This part closes the front of a hollow steel slab, 956 mm wide, that carries the sliding table of our boring machine. It also holds the bracket of the air cylinder that feeds the table.

Take x from the slab's middle and z from the upper face of its floor plate. The slab's top plate begins at z 40. Both plates end flush with the slab's front.

The bracket's foot lies against the front from x -100 to 72 and down to z -4. Three M10 bolts hold it at x -60, -14 and 32, z 24. The cylinder's axis is at x 33, z 69, and its 1,870 N pull the bracket forward, away from the slab. The cylinder must run parallel to the table's guides, which sit on top of the slab.

A sheet tray hangs on two M6 screws at x -182 and 126, z 18. The slab is closed, so nobody can reach behind. Inside it, ribs 12 mm thick butt against the front at x -472, -180, 180 and 472. Make it for 150 machines a year, one in each.

Bolts that can't be reached from behind need threads in the front itself, so this is a bar and not a sheet. I saw it from S235 flat bar, 40 x 15 mm, to 956 mm, and it is welded between the floor and top plates. There it also closes the slab against twisting.

The cylinder pulls above the bolts, so the bracket tips about its lower edge. That gives 1,870 x 73 / 28 = 4.9 kN on the three bolts. The cylinder pulls almost in line with the bolt at x 32, so I count all of it on that one. Twelve millimetres holds eight turns of M10, which is ample.

The bar itself spans 40 mm between the plates. With the pull at z 24 the bending is 4,900 x 24 x 16 / 40 = 47 N m. Over that bolt's 46 mm of length, less its hole, that is 47,000 / (36 x 12² / 6) = 54 N/mm², under a quarter of the steel's yield of 235.

The front is faced after welding, square to the guides' seats, since a raw bar would tilt the cylinder. This cut takes the bar from 15 to 12 mm. On plain edges the outer seams would lie within those 3 mm and be milled off. So both long front edges are bevelled 8 mm at 45 degrees before welding, which leaves 5 mm of weld under the finished face. The program draws the bar as faced, with the 5 mm of bevel that the weld fills.

All five threads are made in the same set-up. The hole at x -182 meets the rib behind it, so its core drill goes on 5 mm into the rib to make room for the tap.

The part in FreeCAD (millimetres):

```python
"""Knee front."""

import FreeCAD as App
import Part
from FreeCAD import Vector

BACK = Vector(0, 1, 0)


def row(middle, pitch, count):
    return [middle + pitch * (k - (count - 1) / 2) for k in range(count)]


def grid(xs, ys, zs):
    xs, ys, zs = (v if isinstance(v, (list, tuple)) else [v] for v in (xs, ys, zs))
    return [Vector(x, y, z) for x in xs for y in ys for z in zs]


def seen_from(origin, points):
    return [point - origin for point in points]


WALL = 6
KNEE_HALF, KNEE_Y, KNEE_Z = 478, (-315, 58), (666, 722)
KNEE_BAR = (12, 40)
FACING, BEVEL = 3, 8  # milled off the front after welding; the raw bar's bevel for its outer seams
TRAY_X = (-169, 113)
TRAY_SCREWS = grid((TRAY_X[0] - 13, TRAY_X[1] + 13), KNEE_Y[0], 690)
BRACKET_BOLTS = grid(row(-14, 46, 3), KNEE_Y[0], 696)


def drill(shape, d, points, way, depth):
    return shape.cut([Part.makeCylinder(d / 2, depth, p, way) for p in points])


origin = Vector(0, KNEE_Y[0], KNEE_Z[0] + WALL)
part = Part.makeBox(2 * KNEE_HALF, KNEE_BAR[0], KNEE_BAR[1], Vector(-KNEE_HALF, 0, 0))
long_front_edges = [edge for edge in part.Edges if edge.Length > KNEE_HALF and edge.CenterOfMass.y < 1]
part = part.makeChamfer(BEVEL - FACING, long_front_edges)
part = drill(part, 6, seen_from(origin, TRAY_SCREWS), BACK, KNEE_BAR[0])
part = drill(part, 10, seen_from(origin, BRACKET_BOLTS), BACK, KNEE_BAR[0])

result = part
Part.show(result)
```
